The upper hull of a floating pool robot joins two floats and carries the electronics box, cover, thrusters and lamps. x runs from the middle, y aft from the floats' bows (the deck's front edge is at y = −11), z from the keel (mm).

- Floats: welded joint at z = 71, outer sides at x = ±212, sealed chambers from y = 108 to 448. The weld melts 0.75 off each half.
- Water tunnel between them: walls at x = ±109 from y = 80 aft, flaring to ±116 at y = 0, where they end; roof crown at z = 145.
- Electronics box, 213 wide, y = 79.5 to 290, lowered from above; fixing points (±120, 112) and (±120, 258), z = 147.
- Cover: rim on a 520 radius, crown z = 172.5; six fixing points.
- Thrusters hang at (±151, 479): strut heads 9 × 27, top z = 83, lead plugs 10 across, 2 N thrust at z = 37.
- Lamps face ahead at (±151, 34, 129).
- Roller carriers, screwed into the floats, one in each bow: centre (±173, 26), top z = 73.5, two 40 mm rollers 79 apart on a line that runs 36° aft toward the outside.
- Basket catch: its nose, 6 wide and 12.4 long, rises into the roof at (0, 528) up to z = 147.5 and keeps the basket from sliding out aft.
- A hand lifts 75 N at the bow.
- Sun, pool water; 20,000 a year.

One piece has to hold two floats in line and give each unit its seat, so I mould it in ASA, which stands sun and chlorine. The tunnel's roof and the shoulders over the floats form one shell, 2.8 mm thick, with 2.4 mm bulkheads that meet the floats' walls and close their chambers.

Between the roof and the raised rim lies an open tray for the box and leads; two 5 mm holes drain it. The box window runs on to y = 364, so that plugs can be reached behind the box.

Each strut head plugs 10 mm deep into a socket with 0.1 mm of play. The thrust acts 36 mm below its mouth, 2 × 36 = 72 N·mm, and the socket helps the screws to take that moment. The socket bulges in the middle to let the lead's plug through.

The hand hole sits in the roof at the bow, with a 0.8 mm palm recess beside and behind it. Walls lean for draft. Only the lamp windows, which face ahead, need a slide.

CAD program (CadQuery, mm):

```python
"""Deck."""

import math
import cadquery as cq

DRAFT, LEAST_DRAFT = 0.7, 0.55
LEAN = math.tan(math.radians(DRAFT))
BOSS = 6.5
PILOT = 2.3
CLEAR = 3.3
SIDES = (1, -1)
WALL, RIB = 2.8, 2.4
SEAM = 71  # where floats and deck meet for their hot-plate weld; its flash is trimmed flush outside
MELT = 1.5
FLOAT_END = 450
SHOULDER_ROWS = [(100, -6, 18, 100, 138, 100, 558, 44), (160, 16, 48, 172, 120, 172, 542, 52), (212, 64, 20, 212, 99, 212, 492, 36)]
BOW_FULL, STERN_FULL, SIDE_LEAN, CHINE_R, MOUTH_R = 0.68, 0.6, 2, 14, 2
MOUTH, THROAT = (119.5, -40), (109, 80)  # the tunnel's half width, and where it has it
ROOF_TOP, ROOF_R, ROOF_CORNER = 145, 850, 10
BULKHEAD = 106  # the nose ahead of it floods, so that the hull lies level with the water at z = 76
DRAIN_D = 5
BAND_PLAN = [(0, -12), (116, 9), (146, 46), (171, 104), (180, 290), (173, 488), (148, 513), (116, 533), (0, 550)]  # ends and middles of arcs
BAND_FOOT, BAND_TOP, BAND_R, BAND_DRAFT, BAND_INSIDE = 104, 172.5, 520, 1, 3.4
COVER_SCREWS = [(s * x, y) for s in SIDES for x, y in ((92, 26), (85, 378), (85, 500))]
COVER_SEAT, SEAT_WELL = 152, 7.5
GRIP_HALF, GRIP_FRONT, GRIP_BACK, GRIP_BOW, GRIP_R = 68, 7, 51, 14, 12
PALM_HALF, PALM_Y, PALM_DEPTH = 99, (16, 60), 0.8  # the shallow recess beside and behind the hand hole, in the tunnel's roof
WINDOW_HALF, WINDOW_Y = 107.3, (69, 364)  # the box drops through the roof here
TRAY_DRAINS = [(s * 166, 457) for s in SIDES]
CONSOLE_TOP = 182
LAMP_AT, LAMP_FACE, HOOD_R, HOOD_END = (151, 127.5), 34, 12.5, 73
LAMP_R = 8
LAMP_POINT = 34
LAMP_WAY = (138.5, 149.5), (61, 78), (129.5, 144)  # slot for the lead and its plug
CARRIER_AT, CARRIER_ANGLE, ROLLER_PITCH, ROLLER_Z = (173, 26), 36, 79, 60.5
FORK_GAP = 21
LUG_T = 2.5
POCKET_R = 21.5
BOX_RIM = 151
FLANGE_T = 4
BOX_SCREWS = [(s * 120, y) for s in SIDES for y in (112, 258)]
PLUG_D = 10
THRUSTER_AT = (151, 497, 37)
STRUT_Z = -18
STRUT_PITCH = 18
STRUT_T = 9
STRUT_TOP = 46
STRUT_SOCKET = 10
STRUT_PLAY = 0.1
WELL, WELL_FLOOR = (13, 32), 3
BASKET_Y = (190, 520)
HANDLE_PAD = 1.4
CATCH_W = 13
CATCH_NOSE = (6, 12.4, 5.5)
CATCH_PLAY = 1
CATCH_Y = BASKET_Y[1] + HANDLE_PAD + 0.3 + CATCH_W / 2


def slope(angle):
    return math.tan(math.radians(angle))


def pad(xs, ys, start, end, radius=0, angle=DRAFT):
    """A block that spans xs and ys at height start and narrows by its draft on the way to end."""
    sections = []
    for z, less in ((start, 0), (end, abs(end - start) * slope(angle))):
        section = cq.Sketch().rect(abs(xs[1] - xs[0]) - 2 * less, abs(ys[1] - ys[0]) - 2 * less)
        if radius:
            section = section.vertices().fillet(radius - less)
        sections.append(section.moved(cq.Location((sum(xs) / 2, sum(ys) / 2, z))))
    return cq.Workplane("XY").placeSketch(*sections).loft(ruled=True)


def posts(places, d, start, end, angle=DRAFT):
    """Round bosses or core pins, d across at height start, narrowing on the way to end."""
    high, way = abs(end - start), cq.Vector(0, 0, end - start)
    solids = []
    for x, y in places:
        foot = cq.Vector(x, y, start)
        if angle:
            solids.append(cq.Solid.makeCone(d / 2, d / 2 - high * slope(angle), high, foot, way))
        else:
            solids.append(cq.Solid.makeCylinder(d / 2, high, foot, way))
    return cq.Workplane(obj=cq.Compound.makeCompound(solids))


def holes(places, d, start, end):
    return posts(places, d, start, end, 0)


def pilots(places, mouth, floor):
    """Cored holes for thread-forming screws."""
    return posts(places, PILOT + 0.02, mouth + math.copysign(0.5, mouth - floor), floor, LEAST_DRAFT)


def around(middle, size):
    return middle - size / 2, middle + size / 2


def both_sides(places):
    return [(s * x, y) for s in SIDES for x, y in places]


def inset(line, wall):
    """Three points (x, depth) across a float, moved a wall's thickness inward and mitred at the crease."""
    (x0, s0), (x1, s1), (x2, s2) = line
    inner, outer = (s1 - s0) / (x1 - x0), (s2 - s1) / (x2 - x1)
    near, far = wall * math.hypot(1, inner), wall * math.hypot(1, outer)
    mitre = (far - near) / (inner - outer) if inner != outer else 0
    return [(x0, s0 + near), (x1 + mitre, s1 + near + inner * mitre), (x2 - wall, s2 + far - outer * wall)]


def float_body(wall=0):
    """The right float above the seam; with a wall, the room inside it."""
    rows, base, lean = SHOULDER_ROWS, SEAM - 4, slope(SIDE_LEAN)
    bows = inset([(r[0], r[1]) for r in rows], wall)
    ridges = inset([(r[3], -r[4]) for r in rows], wall)
    sterns = inset([(r[5], -r[6]) for r in rows], wall)
    sections = []
    for row, (bow_x, bow_y), (ridge_x, ridge), (stern_x, stern) in zip(rows, bows, ridges, sterns):
        high, ends = -ridge - base, []
        for x, y, knee, full in ((bow_x, bow_y, row[1] + row[2], BOW_FULL), (stern_x, -stern, row[6] - row[7], STERN_FULL)):
            rake = math.copysign(lean * full * high, knee - y)
            poles = [(x, y, base), (x, y + rake, base + full * high), (ridge_x, knee - full * (knee - y), base + high), (ridge_x, knee, base + high)]
            ends.append([cq.Vector(u - (row is rows[-1]) * lean * (w - SEAM), v, w) for u, v, w in poles])
        bow, stern = ends[0], ends[1][::-1]
        sections.append(cq.Wire.assembleEdges([
            cq.Edge.makeBezier(bow),
            cq.Edge.makeLine(bow[-1], stern[0]),
            cq.Edge.makeBezier(stern),
            cq.Edge.makeLine(stern[-1], bow[0]),
        ]))
    above = cq.Workplane("XY", origin=(0, 0, SEAM - bool(wall))).box(500, 1200, 100, centered=(True, True, False))
    return (
        cq.Workplane(obj=cq.Solid.makeLoft(sections, True))
        .clean()
        .faces(">X")
        .edges("not <Z")
        .fillet(CHINE_R - wall)
        .intersect(above)
    )


def tunnel(grow=0):
    """The water's way between the floats: a funnel, then straight, under an arched roof."""
    sections = []
    for half, y in (MOUTH, THROAT, (THROAT[0], 580)):
        section = (
            cq.Sketch()
            .push([(0, 170 / 2 - 10)])
            .trapezoid(2 * (half + grow + LEAN * (SEAM + 10)), 170, 90 - DRAFT)
            .reset()
            .push([(0, ROOF_TOP - ROOF_R)])
            .circle(ROOF_R + grow, mode="i")
            .reset()
            .vertices(">Y")
            .fillet(ROOF_CORNER + grow)
        )
        sections.append(section.moved(cq.Location((0, 0, -y))))
    return cq.Workplane("XZ").placeSketch(*sections).loft(ruled=True)


def compartments():
    """The rooms of the right float between its tunnel wall and its bulkheads: nose, sealed chamber and stern hood."""
    wall, out, corner = THROAT[0] + RIB, 235, SHOULDER_ROWS[-1][0] + FLOAT_END - 12
    front, back = BULKHEAD + RIB, FLOAT_END - RIB
    plans = [
        [(MOUTH[0] + RIB, MOUTH[1]), (out, MOUTH[1]), (out, BULKHEAD), (wall, BULKHEAD), (wall, THROAT[1])],
        [(wall, front), (out, front), (out, corner - 2 - out), (corner - 2 - back, back), (wall, back)],
        [(wall, FLOAT_END), (corner + 3 - FLOAT_END, FLOAT_END), (out, corner + 3 - out), (out, 580), (wall, 580)],
    ]
    rooms = cq.Workplane("XY", origin=(0, 0, SEAM - 2))
    for plan in plans:
        rooms = rooms.polyline(plan).close().extrude(80, taper=0.6)
    return rooms


def band_plan(inward):
    ring = BAND_PLAN[1:] + [(-x, y) for x, y in BAND_PLAN[-2:0:-1]] + BAND_PLAN[:2]
    outline = cq.Workplane("XY").moveTo(*ring[0])
    for middle, end in zip(ring[1::2], ring[2::2]):
        outline = outline.threePointArc(middle, end)
    plan = cq.Face.makeFromWires(outline.close().val())
    for (x, y), radius in zip(BAND_PLAN[1:-1:2], (30, 120, 40, 60)):
        plan = plan.fillet2D(radius, [v for v in plan.Vertices() if math.hypot(abs(v.X) - x, v.Y - y) < 0.1])
    return plan.outerWire().offset2D(-inward)[0] if inward else plan.outerWire()


def band_body(inward=0, angle=BAND_DRAFT, level=BAND_FOOT):
    """The raised deck's outline, set inward at height level, leaning in by angle as it rises."""
    sections = [band_plan(inward + (z - level) * slope(angle)).moved(cq.Location((0, 0, z))) for z in (BAND_FOOT, CONSOLE_TOP + 3)]
    return cq.Workplane(obj=cq.Solid.makeLoft(sections, True))


def arch(top):
    """All that lies under the deck's camber when its crown is at height top."""
    return cq.Workplane("XZ", origin=(0, -120, BAND_TOP - BAND_R)).circle(BAND_R + top - BAND_TOP).extrude(-800)


def grip_hole(grow, start, end):
    """The hand hole, bowed like the band ahead of it; it narrows downward."""
    outline = (
        cq.Workplane("XY")
        .moveTo(-GRIP_HALF, GRIP_FRONT + GRIP_BOW)
        .threePointArc((0, GRIP_FRONT), (GRIP_HALF, GRIP_FRONT + GRIP_BOW))
        .lineTo(GRIP_HALF, GRIP_BACK)
        .lineTo(-GRIP_HALF, GRIP_BACK)
        .close()
    )
    plan = cq.Face.makeFromWires(outline.val())
    plan = plan.fillet2D(GRIP_R, plan.Vertices()).outerWire()
    sections = [plan.offset2D(grow + LEAN * (z - BAND_FOOT))[0].moved(cq.Location((0, 0, z))) for z in (start, end)]
    return cq.Workplane(obj=cq.Solid.makeLoft(sections, True))


def lamp_hood(wall, rake=2):
    """The right lamp's hood, or with a wall the room under it."""
    (x, z), r, foot = LAMP_AT, HOOD_R - wall, 104
    flank, shoulder = r * math.cos(math.radians(rake)), z + r * math.sin(math.radians(rake))
    spread = flank + (shoulder - foot) * slope(rake)
    hood = (
        cq.Workplane("XZ")
        .moveTo(x - flank, shoulder)
        .threePointArc((x, z + r), (x + flank, shoulder))
        .lineTo(x + spread, foot)
        .lineTo(x - spread, foot)
        .close()
        .extrude(-100)
    )
    low, high = foot - 1, z + HOOD_R + 1
    front = [(LAMP_FACE + LEAN * (level - z - 1.5) + wall * math.hypot(1, LEAN), level) for level in (high, low)]
    back = [(HOOD_END - wall - (level - foot) * slope(rake), level) for level in (low, high)]
    return hood.intersect(cq.Workplane("YZ").polyline(front + back).close().extrude(200))


def lamp_face(side):
    """The face of a hood, turned so that the drop's point lies at -y."""
    face = cq.Plane(origin=(side * LAMP_AT[0], LAMP_FACE, LAMP_AT[1] + 1.5), xDir=(1, 0, 0), normal=(0, -1, LEAN))
    return face.rotated((0, 0, side * LAMP_POINT))


def drop(r):
    """The lamps' outline: a circle and two tangents that meet in a rounded point."""
    angle = math.radians(LAMP_POINT)
    x, y = r * math.cos(angle), -r * math.sin(angle)
    outline = cq.Workplane("XY").moveTo(x, y).threePointArc((0, r), (-x, y)).lineTo(0, -r / math.sin(angle)).close()
    face = cq.Face.makeFromWires(outline.val())
    return face.fillet2D(r - LAMP_R + 2.4, [min(face.Vertices(), key=lambda v: v.Y)])


def lamp_window(side, reach):
    """The hole in a hood's face, and the scoop in the shoulder ahead of it."""
    place = cq.Location(lamp_face(side))
    return [cq.Solid.extrudeLinear(drop(r).moved(place), cq.Vector(0, way, 0)) for r, way in ((LAMP_R + 0.1, 4), (LAMP_R + 1.2, -reach))]


def mouth_edges(body):
    """Where the tunnel's walls and roof meet the skin."""
    water = tunnel().shells().val()

    def wet(edge):
        return water.distance(cq.Vertex.makeVertex(*edge.positionAt(0.5).toTuple())) < 0.02

    walls = [f for f in body.faces().vals() if all(wet(e) for e in f.Edges())]
    edges = [e for f in walls for e in f.Edges()]
    return [e for e in edges if sum(e.isSame(other) for other in edges) == 1 and abs(e.Center().z - SEAM) > 0.01]


def roller_pocket():
    """The slot in the right bow that takes the roller carrier."""
    reach = FORK_GAP / 2 + LUG_T + 0.5 + MELT
    width = 2 * (POCKET_R + 2 * reach * LEAN)
    return (
        cq.Workplane("XY", origin=(*CARRIER_AT, ROLLER_Z - reach))
        .slot2D(ROLLER_PITCH + width, width, CARRIER_ANGLE)
        .extrude(2 * reach, taper=DRAFT)
    )


STRUT_AT, STRUT_FOOT = (THRUSTER_AT[0], THRUSTER_AT[1] + STRUT_Z), THRUSTER_AT[2] + STRUT_TOP
STRUT_SCREWS = [(STRUT_AT[0], STRUT_AT[1] + s * STRUT_PITCH / 2) for s in SIDES]
NOSE_Y = CATCH_Y + CATCH_NOSE[1] / 2


def strut_well(wall):
    """The shaft in the stern hood from whose floor the right thruster hangs."""
    floor = STRUT_FOOT + (WELL_FLOOR if not wall else 0)
    return pad(around(STRUT_AT[0], WELL[0] + 2 * wall), around(STRUT_AT[1], WELL[1] + 2 * wall), floor, 135, 5 + wall, -DRAFT)


def strut_socket(wall):
    """Under that floor it grips the strut's head, or with a wall its collar. It bulges to let the lead's plug through."""
    thick, mouth = STRUT_T + 2 * (STRUT_PLAY + wall), STRUT_FOOT - STRUT_SOCKET
    start, end = (STRUT_FOOT + 1, mouth) if wall else (mouth - 1, STRUT_FOOT)
    socket = pad(around(STRUT_AT[0], thick), around(STRUT_AT[1], STRUT_PITCH + thick), start, end, 3.7 + STRUT_PLAY + wall)
    return socket.union(posts([STRUT_AT], PLUG_D + 1.2 + 2 * wall, start, end))


def deck_windows():
    """What opens the deck from above: box window, hand hole, catch, lamp leads and drains."""
    cuts = [pad((-WINDOW_HALF, WINDOW_HALF), WINDOW_Y, 126, 155, 3, -DRAFT), grip_hole(2.6, 136, 155)]
    cuts.append(pad(around(0, CATCH_NOSE[0] + 4), (NOSE_Y - CATCH_NOSE[1], NOSE_Y + CATCH_PLAY), ROOF_TOP - 2, ROOF_TOP + 5, 0, 0))
    cuts += [pad([s * x for x in LAMP_WAY[0]], LAMP_WAY[1], *LAMP_WAY[2], 2, -2) for s in SIDES]
    return cuts + [posts(TRAY_DRAINS, DRAIN_D, 114, 126, -2)]


def deck_holes():
    """For the cover's screws, the struts' screws and the thrusters' plugs."""
    floor = STRUT_FOOT, STRUT_FOOT + WELL_FLOOR + 1
    return [
        holes(COVER_SCREWS, CLEAR, COVER_SEAT - RIB - 1, COVER_SEAT + 1),
        holes(both_sides(STRUT_SCREWS), CLEAR, *floor),
        holes(both_sides([STRUT_AT]), PLUG_D + 0.6, *floor),
    ]


def make_deck():
    shoulders = float_body().union(lamp_hood(0)).mirror("YZ", union=True)
    # the room between the band, the tunnel's roof and the cover
    tray = (
        band_body(BAND_INSIDE, -0.6, BAND_TOP)
        .cut(tunnel(WALL))
        .cut(shoulders)
        .cut(posts(BOX_SCREWS, BOSS + 0.5, 128, BOX_RIM - FLANGE_T))
        .cut(posts(COVER_SCREWS, SEAT_WELL + 2 * RIB, 136, COVER_SEAT))
    )
    rooms = (
        float_body(WALL)
        .union(lamp_hood(RIB))
        .intersect(compartments())
        .cut(strut_well(RIB))
        .cut(strut_socket(RIB))
        .mirror("YZ", union=True)
    )
    palm = pad((-PALM_HALF, PALM_HALF), PALM_Y, 130, 150, 4).intersect(tunnel(PALM_DEPTH))

    deck = band_body().intersect(arch(BAND_TOP)).union(shoulders).cut(tunnel())
    deck = deck.newObject(mouth_edges(deck)).fillet(MOUTH_R)
    hollows = [roller_pocket(), roller_pocket().mirror("YZ"), palm, tray, rooms]
    hollows += [hollow for right in (strut_well(0), strut_socket(0)) for hollow in (right, right.mirror("YZ"))]
    hollows += deck_windows()
    hollows += [part for s in SIDES for part in lamp_window(s, 12)]
    hollows += [pilots(BOX_SCREWS, BOX_RIM - FLANGE_T, 134), posts(COVER_SCREWS, SEAT_WELL, 136, COVER_SEAT - RIB)]
    hollows += deck_holes()
    for hollow in hollows:
        deck = deck.cut(hollow)
    return deck


result = make_deck()
```
